The elbow casting of a small robot arm has an opening at its back, for reaching a motor and its plugs. Design the lid.

Datum: the elbow's pivot axis.
- The seat is a plane 54 mm from the axis, its normal tilted 25° up from straight back. Positions on it count from the foot of that normal.
- Seat: 88.8 wide, between walls of the casting that rise to its skin, and from 51 below to 82 above at the middle. Opening: 64 wide, from 39 below to 70 above.
- M4 threads: 37.5 to each side, at 29 below and 54 above.
- The sponge gasket, 1.5 thick, is to end up 1 thick.
- The lid continues the elbow's skin, which in the middle plane passes (17, 98), (47, 86), (68, 64), (77, 37), (78, 10) and (70, -29), back and up from the axis, and falls toward the sides: 49.5 out from the middle it lies 10, 9, 6, 3, 2 and 2 nearer the axis at these points. Another link passes close by: nothing may stand proud.
- Cables lie just behind the opening; leave them 10 mm.
- IP67, coolant. 1,500 a year.

Most of this shape is given by the skin that it has to continue, curved both ways. Bent sheet can't follow that, and at 1,500 a year a gravity die in A356 can. The inside follows the outside at a 3.2 mm wall, so the hollow is some 30 mm deep at the middle and the cables have ample room. The lid is 88 wide, which leaves 0.4 mm to the casting's wall on each side.

Four bosses, 14 mm across at the joint face, carry the screws. Their heads sink into 8 mm counterbores and bear 6 mm above the joint face, so none stands proud where the other link passes.

The rim beside the opening is 12 mm wide, and the screws run through it. A gasket in a step would have no room, so the sponge covers the rim and a land, 7 across and 1 high, reaches through it at each screw. The lands stop on the casting and set the squeeze. Machining is a facing cut, a second one round the lands, then the counterbores and holes.

CAD program (CadQuery, mm):

```python
"""Elbow cover."""

import math
import cadquery as cq


def polar(r, angle, about=(0, 0)):
    return about[0] + r * math.cos(math.radians(angle)), about[1] + r * math.sin(math.radians(angle))


def both(*spots):
    """The spots and their mirror images across the second axis."""
    return [(way * u, v) for u, v in spots for way in ((-1, 1) if u else (1,))]


DRAFT = 1.5
STOCK = 1.5
GASKET_GAP = 1
LAND = 7  # round each screw of a cover whose rim is too narrow for a step: it reaches through the gasket and lies on the casting
CLEAR = {2.5: 2.9, 3: 3.4, 4: 4.5, 5: 5.5, 8: 9}
BOSS = 12
HEAD_ROOM = 8
J4_X, ELBOW_HALF, ELBOW_R = -57, 54, 59
ELBOW_BACK = [(-20, 91, 10.5), (15, 88, 10), (43, 78, 9), (64, 60, 6), (74.5, 36, 3), (76.5, 10, 2), (68, -28, 2)]  # x, z, crown
HATCH_TILT = 25
HATCH_R = 54
HATCH_W = 88
HATCH_U = (-41, 76)
HATCH_SEAT = 6
HATCH_SCREWS = both((37.5, -29), (37.5, 54))
ARM_CREASE = 49.5


def level(z, v=0):
    """The workplane at z that faces up, with its origin at v along y."""
    return cq.Workplane("XY", origin=(0, v, z))


def hatch_plane(gap):
    """The plane of the hatch, moved out by the gap."""
    x, z = polar(HATCH_R + gap, HATCH_TILT)
    return cq.Plane(origin=(x, 0, z), xDir=(0, 1, 0), normal=(x, 0, z))


def elbow_outline(y, inset):
    """The elbow seen from the side at y; its back is crowned."""
    crown = 1 - (y / ARM_CREASE) ** 2
    back = []
    for x, z, rise in ELBOW_BACK:
        out = rise * crown - inset
        reach = math.hypot(x, z)
        back.append((x + out * x / reach, z + out * z / reach) if x > 0 else (x, z + out))
    belly = ELBOW_R + 2 * crown - 0.5 - inset
    return (
        cq.Workplane("XZ", origin=(0, y, 0))
        .moveTo(J4_X - 10, back[0][1])
        .spline([*back, polar(belly, -80)], tangents=[(1, 0), polar(1, -170)], includeCurrent=True)
        .threePointArc(polar(belly, -130), polar(belly, -168))
        .lineTo(J4_X - 10, 20)
        .close()
        .val()
    )


def elbow_form(inset):
    return cq.Solid.makeLoft([elbow_outline(y, inset) for y in (-ELBOW_HALF - 1, 0, ELBOW_HALF + 1)])


def hatch_form(wall):
    """The elbow's rear cover with its joint face on z = 0: the outside, or with a wall the inside."""
    half, reach = HATCH_W / 2 - wall, HATCH_U if wall else (HATCH_U[0] - 30, HATCH_U[1] + 30)
    outline = cq.Sketch().rect(2 * half, reach[1] - reach[0]).vertices().fillet(9 - wall)
    block = level(-STOCK - bool(wall), sum(reach) / 2).placeSketch(outline).extrude(50, taper=DRAFT)
    elbow = elbow_form(wall).moved(cq.Location(hatch_plane(GASKET_GAP)).inverse)
    form = cq.Workplane(obj=elbow).intersect(block)
    if wall:
        bosses = level(-STOCK - 2).pushPoints(HATCH_SCREWS).circle((BOSS + 2) / 2).extrude(40, taper=-DRAFT)
        form = form.cut(bosses)
    return form


cover = hatch_form(0).cut(hatch_form(3.2))

# The joint face, with a land as high as the squeezed gasket left at each screw
v0, v1 = HATCH_U[0] - 16, HATCH_U[1] + 12
lands = level(0).pushPoints(HATCH_SCREWS).circle(LAND / 2).extrude(-GASKET_GAP)
milled = level(0, (v0 + v1) / 2).rect(HATCH_W + 4, v1 - v0).extrude(-GASKET_GAP - STOCK - 1).cut(lands)
cover = cover.cut(milled)

# Screw holes with room for the heads
result = (
    cover.copyWorkplane(level(HATCH_SEAT + 20))
    .pushPoints(HATCH_SCREWS)
    .cboreHole(CLEAR[4], HEAD_ROOM, 20)
)
```
